- Sits on a motor shaft between a greased ball bearing and a dry friction clutch, and has to keep the grease off the linings without dragging.
- Heights count from the bearing's upper face.
- Shaft: 44.9 mm across from z 0.5 upward, up to 3,000 rpm. Below that it widens to the bearing's seat, 45.01 mm at z 0.
- Bearing: the turning inner ring's face reaches 48.5 mm across. Seal and outer ring beyond it stand still.
- Wave washer on the outer ring: from 52 mm across outward, up to z 0.6.
- Fixed aluminium carrier round it: bore 51.2 mm, z 0.6 to 2.0.
- Clutch plate: 53 mm across, turns with the shaft, underside at z 3.39, pressed down with 92 N. The linings lie above it.
- At each start the drive tests the brake, and won't run if the clutch slips.
- Yearly need: 3,000.

The piece carries 92 N from the clutch plate to the bearing's inner ring, and must touch nothing that stands still. Its foot is therefore only 48 mm across and 1 mm high, inside the 48.5 mm face. Over about 180 mm² the pressure is 0.5 MPa, so strength decides nothing.

A rubbing seal would drag at 3,000 rpm. Above the foot the ring steps out to a 50.6 mm collar, which runs in the carrier's 51.2 mm bore with a gap of 0.3 mm all round. Collar and bore overlap from z 1.0 to 2.0. That is a short gap seal, so it slows grease and doesn't stop it fully. What passes meets the underside of the turning clutch plate, which flings it outward below the linings. If some still got on them and the clutch slipped, the brake test at the next start would show it.

I use brass because it can brush the aluminium carrier without seizing, and it cuts cleanly. The ring is turned from tube, 3.39 mm long. Its 45 mm bore slides on the shaft, with a 0.3 mm chamfer at the foot to clear the bearing's seat.

CAD program (FreeCAD, mm):

```python
"""Large ratchet spacer. It is drawn in its place in the joint: its foot, on the bearing's upper face, is at z = 16.5 here."""

import FreeCAD as App
import Part
from FreeCAD import Vector

# The large joint module. Its origin is where the port's axis crosses its own; z runs to the cap and x into the port. Round sizes are radii.
offset = 146  # to the axis of the housing that its output carries
neck = 61.5  # where the port's hoop begins
hoop = 9
plate = 7
gear_length = 55.5  # size 25
stack = 23
coil = 5.5
journal = 22.5

face = neck + hoop
mate = face - offset
out_z = mate - hoop + plate
in_z = out_z - 1 + gear_length
stack_z = in_z + 3
ceiling = stack_z + stack + coil + 1
deck = ceiling + 4

DISC_T = 1.52
BOSS_H = 5  # the released blocks lie 0.3 over this boss, which keeps their ring from tipping
ENGAGE_T = 1.9
ENGAGE_Z = BOSS_H + 0.3
ENGAGE_CLEAR = 0.6
RATCHET_Z = ENGAGE_Z + ENGAGE_T + ENGAGE_CLEAR
LINING_T = 0.5
PLATE_T = 0.91
LININGS_Z = (RATCHET_Z - LINING_T, RATCHET_Z + DISC_T)
PLATES_Z = (LININGS_Z[0] - PLATE_T, LININGS_Z[1] + LINING_T)
COLLAR_W = 2.8
BEARING_W = 7


def turned(points):
    """Revolves an outline of (radius, z) about the z axis."""
    corners = [Vector(r, 0, z) for r, z in points]
    outline = Part.Face(Part.makePolygon(corners + corners[:1]))
    return outline.revolve(Vector(0, 0, 0), Vector(0, 0, 1), 360)


def spacer_outline():
    z0, z1 = ceiling + BEARING_W, deck + PLATES_Z[0]
    return [(journal + 0.3, z0), (journal + 1.5, z0), (journal + 1.5, z0 + 1), (journal + COLLAR_W, z0 + 1), (journal + COLLAR_W, z1), (journal, z1), (journal, z0 + 0.3)]


result = turned(spacer_outline())
Part.show(result)
```
